A prosthetist sets how softly a prosthetic knee straightens by turning this valve needle with a 2.5 mm hexagon key. It works in an aluminium block. From the block's face, the hole is threaded M5 × 0.5 for 6.5 mm, then 4 mm in diameter down to 18.5 mm. There the drill's 118° point leaves a conical seat, which narrows to the rim of a 2.5 mm port at 18.95 mm. A 3 mm cross hole meets the bore at 15.5 mm and must stay open to the port. Air reaches 6 bar. An O-ring of 2.2 × 1 mm has to seal the bore and also keep the setting from drifting with every step. One turn should take it from its usual setting to shut. 1,000 a year.

Fine control comes from a slim cone: it tapers from 2.8 to 1.2 mm over 4.5 mm. One turn of the 0.5 mm pitch opens about 0.7 mm² round it. Behind the cone a 2.8 mm waist, 4 mm long, keeps the cross hole clear, even with the valve nearly shut.

Next comes a 3.94 mm land with the O-ring's groove. Its root is 2.4 mm, which leaves 0.8 mm for a 1 mm cord. That 20 per cent squeeze is firm on purpose, as its friction holds the setting. The push of the air is small, 0.6 × 12.6 = 7.5 N, and the thread takes it.

The needle is 22.1 mm long, so its socket end lies flush with the block at one turn open: the prosthetist can see and feel the usual setting. It is turned from 303 stainless, which won't corrode in damp air.

The model, in CadQuery:

```python
"""Extension needle."""

import math
import cadquery as cq

VALVE_D = 4


def key_socket(body, z, flats, depth):
    """A broached hexagon socket, with chip room under it."""
    room = depth + 0.3
    tip = flats / 2 / math.tan(math.radians(59))
    drill = (
        cq.Workplane("XZ", origin=(0, 0, z))
        .polyline([(0, 0), (flats / 2, 0), (flats / 2, room), (0, room + tip)])
        .close()
        .revolve(360, (0, 0, 0), (0, 1, 0))
    )
    hexagon = cq.Workplane("XY", origin=(0, 0, z)).polygon(6, 2 * flats / math.sqrt(3)).extrude(depth)
    return body.cut(drill).cut(hexagon)


def needle(stem, root):
    """From the seal's groove to the point; the cone's foot is at z = 0."""
    land = (VALVE_D - 0.06) / 2
    return [(land, -stem - 2.4), (root / 2, -stem - 2.4), (root / 2, -stem - 0.9), (land, -stem - 0.9), (land, -stem - 0.3), (land - 0.3, -stem), (1.4, -stem), (1.4, 0), (0.6, 4.5)]


NEEDLE_STEM = 4
HAND_GROOVE = 2.4
EXTENSION_NEEDLE_OUT = [(2.15, -17.6), (2.5, -17.25), (2.5, -12.6), ((VALVE_D - 0.06) / 2, -12), *needle(NEEDLE_STEM, HAND_GROOVE)]

pin = (
    cq.Workplane("XZ")
    .polyline([(0, EXTENSION_NEEDLE_OUT[0][1]), *EXTENSION_NEEDLE_OUT, (0, EXTENSION_NEEDLE_OUT[-1][1])])
    .close()
    .revolve(360, (0, 0, 0), (0, 1, 0))
)

result = key_socket(pin, EXTENSION_NEEDLE_OUT[0][1], 2.5, 2.5)
```
